We need a wall for the front and sides of a robot's base, which hangs in a spray booth. It covers the waist drive and wiring between two horizontal plates.

Datum is the waist axis, x forward. The upper plate is 30 mm thick. Its edge is a half circle of 182 mm radius in front and runs on straight at y ±182 to x −212, where another wall takes over. It has M5 threads 12 mm below its top face: at ±25° and ±75° on the round, and at x −190 on both sides. The lower plate's top face lies 230 mm below the upper plate's top face and sticks out further all round.

The wall must come off forwards for service with the robot hanging in place. It carries nothing, but people will knock it. 60 a year.

The wall has to leave in one movement, forwards, so front and sides are one U-shaped piece, open at the back. Its straight sides slide off the plate together with the round.

It is 3 mm S235 sheet, cut by laser with its holes and then rolled. The flat blank is about 1 m long: π × 183.5 mm for the round and 212 mm for each side. Rolled steel keeps its shape without ribs and shrugs off knocks that would dent thin sheet.

The wall is 229.5 mm high. Its upper edge is flush with the upper plate, and 0.5 mm stays open above the lower one, so it neither jams there nor needs trimming. Six 5.5 mm holes, 12 mm below the upper edge, match the plate's threads. There are no screws at the bottom: the lower plate has no edge behind the wall, and fewer screws make service quicker.

The part in FreeCAD (millimetres):

```python
"""Front skin. The waist axis is z, and z = 0 lies 590 mm below the upper plate's top face."""

import FreeCAD as App
import Part
from FreeCAD import Vector
from math import cos, radians, sin

CLEAR = {3: 3.4, 4: 4.5, 5: 5.5, 6: 6.6, 8: 9, 10: 11, 12: 13.5, 16: 17.5}
BASE_Z, BASE_TOP, BASE_T, SKIN_T = 330, 590, 30, 3
BASE_R, BASE_SIDE = 182, 212
SKIN_ANGLES = (-75, -25, 25, 75)
SKIN_SIDE_X = -190
SKIN_SCREW_DROP = 12
SEAM_GAP = 0.5
SIDES = (-1, 1)


def across(side, out, at):
    """On an axis parallel to y, through (x, z), pointing away from the middle plane."""
    return Vector(at[0], side * out, at[1]), Vector(0, side, 0)


def radial(r, angle, z):
    """On a cylinder about z, pointing outward."""
    outward = Vector(cos(radians(angle)), sin(radians(angle)), 0)
    return outward * r + Vector(0, 0, z), outward


def skin_screws(r):
    z = BASE_TOP - SKIN_SCREW_DROP
    return [radial(r, a, z) for a in SKIN_ANGLES] + [across(side, r, (SKIN_SIDE_X, z)) for side in SIDES]


def drill(shape, spots, d, depth):
    """Holes to the given depth below each spot; the cutters also stand proud of the surface."""
    return shape.cut([
        Part.makeCylinder(d / 2, 2 * depth, point + outward * depth, outward * -1)
        for point, outward in spots
    ])


def skin():
    """The base's wall, parted at the rear corners."""
    z = BASE_Z + BASE_T + SEAM_GAP
    r_in, r_out = BASE_R, BASE_R + SKIN_T

    def line(x1, y1, x2, y2):
        return Part.LineSegment(Vector(x1, y1, z), Vector(x2, y2, z)).toShape()

    def front(r):
        return Part.Arc(Vector(0, r, z), Vector(r, 0, z), Vector(0, -r, z)).toShape()

    outline = Part.Wire([
        line(-BASE_SIDE, r_out, 0, r_out),
        front(r_out),
        line(0, -r_out, -BASE_SIDE, -r_out),
        line(-BASE_SIDE, -r_out, -BASE_SIDE, -r_in),
        line(-BASE_SIDE, -r_in, 0, -r_in),
        front(r_in),
        line(0, r_in, -BASE_SIDE, r_in),
        line(-BASE_SIDE, r_in, -BASE_SIDE, r_out),
    ])
    return Part.Face(outline).extrude(Vector(0, 0, BASE_TOP - z))


wall = drill(skin(), skin_screws(BASE_R + SKIN_T), CLEAR[5], 2 * SKIN_T)

result = wall
Part.show(result)
```
